A pair of matched bearings on a turntable's tilt shaft has to be clamped endwise and stay clamped. Design the nut that does it.

Take the outer face of the bearings' inner ring as datum, with distances running away from the bearings. The shaft's thread is M40 × 1.5 and is full from 1.65 to 8.5. The nut may press only on the inner ring, inside a diameter of 46.5. The next piece on the shaft begins at 9 and turns with it. A fixed bore of 55.5 surrounds the nut, so a fitter can reach it only from the outer end.

If the table is ever laid on its side, the cradle and its payload push 350 N along the shaft. Speed is 50 rpm at most, in a clean room-temperature laboratory. Sixty are needed a year.

With only 9 mm of length and a 55.5 bore round it, a standard hexagon is out: it is too wide and too thick. The nut is a plain ring, 52 across and 8 wide, with four 3 mm holes in its outer face for a pin spanner. The holes lie midway in the 6 mm wall, with 1.5 mm of metal on each side.

The inner face is flat out to 46.5 and then slopes back 1 mm, so it clamps the inner ring and clears the rest of the bearing.

About 6 mm of thread engages, some four turns. Tightened to 35 N m, the nut clamps the rings with about 5 kN, taking friction as 0.15. Counting half that cylinder as metal in shear, the clamp and the 350 N together give about 14 MPa, and C45 bears well over 100, so the space sets the size and the load doesn't.

It is turned and threaded from C45 tube, and thread locker holds it.

CAD program (CadQuery, mm):

```python
"""Tilt locknut."""

import math
import cadquery as cq

DRILL_POINT = 140
LEAD_IN = 0.5

TILT_BEARING = (40, 62, 12, 6.35, 18)
RING_LAND = 6.5
NUT_W = 8
NUT_WALL = 6


def locknut(bearing):
    d, outside = bearing[0], bearing[0] + 2 * NUT_WALL
    nut = (
        cq.Workplane("XZ")
        .polyline([(d / 2, 0), ((d + RING_LAND) / 2, 0), (outside / 2, 1), (outside / 2, NUT_W), (d / 2, NUT_W)])
        .close()
        .revolve(360, (0, 0), (0, 1))
        .edges(cq.selectors.RadiusNthSelector(0))
        .chamfer(0.3)
        .faces(">Z")
        .edges(cq.selectors.RadiusNthSelector(-1))
        .chamfer(LEAD_IN)
    )

    size, depth = 3, 4
    point = size / 2 / math.tan(math.radians(DRILL_POINT / 2))
    drill = (
        cq.Workplane("XZ")
        .polyline([(0, 0), (size / 2, 0), (size / 2, -depth), (0, -depth - point)])
        .close()
        .revolve(360, (0, 0), (0, 1))
        .val()
    )
    holes = (
        cq.Workplane("XY", origin=(0, 0, NUT_W))
        .polarArray((d + NUT_WALL) / 2, 0, 360, 4)
        .eachpoint(lambda loc: drill.moved(loc), True)
    )  # for a pin spanner
    return nut.cut(holes)


result = locknut(TILT_BEARING)
```
